Inside a toy robot, a circuit board 58 mm wide and 1.6 mm thick slides into two side rails, and this part must hold its free front edge; 50,000 are needed a year. Taking the middle of that edge as datum, two 4.6 mm bosses with 1.7 mm pilot holes face forward at 21 mm to either side, 7 mm below and 29 mm behind, a battery cell passes 3.9 mm above, and two ribs stand 3.5 mm in front, 21 mm to either side. Pushing in a charging plug at the board's rear drives it forward with up to 20 N, and the toy is dropped from 1 m.

The bosses lie 29 mm behind the edge and below it, so the clamp is a short bar with two long tubes that reach back under the board. I mould it in ABS. A groove 1.8 mm high takes the 1.6 mm board, with lips 1.8 mm deep that flare at the mouth so the edge finds its way in. The groove's floor stands 0.1 mm off the edge and takes the 20 N push. This acts 7 mm above the screws, so if the clamp tilts on the lower edges of the bosses, each screw sees about 10 × (7 + 2.3) / 2.3 = 40 N.

The bar is 2 mm thick and ends 2.5 mm above the board's middle, clear of the cell. Each tube has 1.2 mm walls and sinks a 2.2 mm screw down to a 1.6 mm floor. A cup 1 mm deep fits over each boss, so the clamp centres itself before the screws go in and the bosses share the tilting load.

The model, in CadQuery:

```python
"""Board clamp. It takes the front edge of the main board in a groove, and is screwed to the two bosses behind it.

The origin is the toy's: the middle of the board's front edge lies at (0, -9, 42.8). The front is toward -Y, and up is +Z.
"""

import math
import cadquery as cq

WALL = 2
RIB = 1.2
RIB_DRAFT = 0.6
PLAY = 0.1
SIDES = 1, -1
SMALL_SCREW = dict(d=2.2, head=4.2, boss=4.6, floor=1.6)
BOARD = 1.6
MAIN_HALF = 29
MAIN_FRONT = -9
MAIN_Z = 42
MAIN_TOP, MAIN_MID = MAIN_Z + BOARD, MAIN_Z + BOARD / 2
BOARD_SLOT = BOARD + 0.2
BOARD_SCREWS = [(s * 21, 20, 35.8) for s in SIDES]


def lean(length, draft):
    return length * math.tan(math.radians(draft))


def turned(at, profile):
    """The solid of a profile of radius and height about the line from at toward the front."""
    points = [(r, -h) for r, h in profile]
    return cq.Workplane("XY", origin=at).polyline(points).close().revolve(360, (0, 0, 0), (0, 1, 0))


def well(seat, screw, length=60, cup=1):
    """The tube that sinks a screw's head down to the boss at seat; its cup centres on that boss."""
    r = screw["head"] / 2 + 0.3 + RIB
    return turned(seat, [(0, -cup), (r, -cup), (r + lean(length, RIB_DRAFT), length - cup), (0, length - cup)])


def well_bore(seat, screw, length=62, cup=1):
    r, hole, rim = screw["head"] / 2 + 0.3, screw["d"] / 2 + 0.15, screw["boss"] / 2 + PLAY
    floor = screw["floor"]
    mouth = [(0, -cup - 0.1), (rim + 0.3, -cup - 0.1), (rim, -cup + 0.3), (rim, 0), (hole, 0)]
    return turned(seat, [*mouth, (hole, floor), (r, floor), (r + lean(length, RIB_DRAFT), length), (0, length)])


def rib(y, way, wide, high, length, draft=RIB_DRAFT):
    """A rib or slot level with the main board, wide and high at its tip at y, which thickens along way (1 or -1 in Y)."""
    grown = 2 * lean(length, draft)
    plane = cq.Plane(origin=(0, y, MAIN_MID), xDir=(1, 0, 0), normal=(0, way, 0))
    return (
        cq.Workplane(plane)
        .rect(wide, high)
        .workplane(offset=length)
        .rect(wide + grown, high + grown)
        .loft(ruled=True)
    )


def board_slot(y, wide, length):
    """The slot for an edge of the main board: it opens toward +Y, and flares at its mouth."""
    grown = 2 * lean(length - 1.2, 0.5) - PLAY
    slot = rib(y, 1, wide, BOARD_SLOT, length + 1, 0.5)
    return slot.union(rib(y + length - 1.2, 1, wide + grown, BOARD_SLOT + grown, 2, 25))


BOARD_CLAMP_Y = MAIN_FRONT - PLAY

(seat_x, seat_y, seat_z), lips = BOARD_SCREWS[0], 1.8
high = MAIN_TOP + 1.7 - seat_z
front = cq.Workplane("XZ", origin=(0, BOARD_CLAMP_Y, 0))
bar = (
    front.center(0, seat_z + high / 2)
    .rect(2 * seat_x + 8, high)
    .extrude(WALL)
    .edges("|Y")
    .fillet(1)
)
clamp = front.pushPoints([(x, z) for x, y, z in BOARD_SCREWS]).circle(4.5).extrude(WALL).union(bar)

lip = rib(BOARD_CLAMP_Y + lips, -1, 2 * seat_x + 4, BOARD_SLOT + 2 * RIB, lips + 0.5)
clamp = clamp.union(lip.cut(board_slot(BOARD_CLAMP_Y, 2 * MAIN_HALF, lips)))

for p in BOARD_SCREWS:
    clamp = clamp.union(well(p, SMALL_SCREW, seat_y - BOARD_CLAMP_Y + 1.5))
for p in BOARD_SCREWS:
    clamp = clamp.cut(well_bore(p, SMALL_SCREW))

result = clamp
```
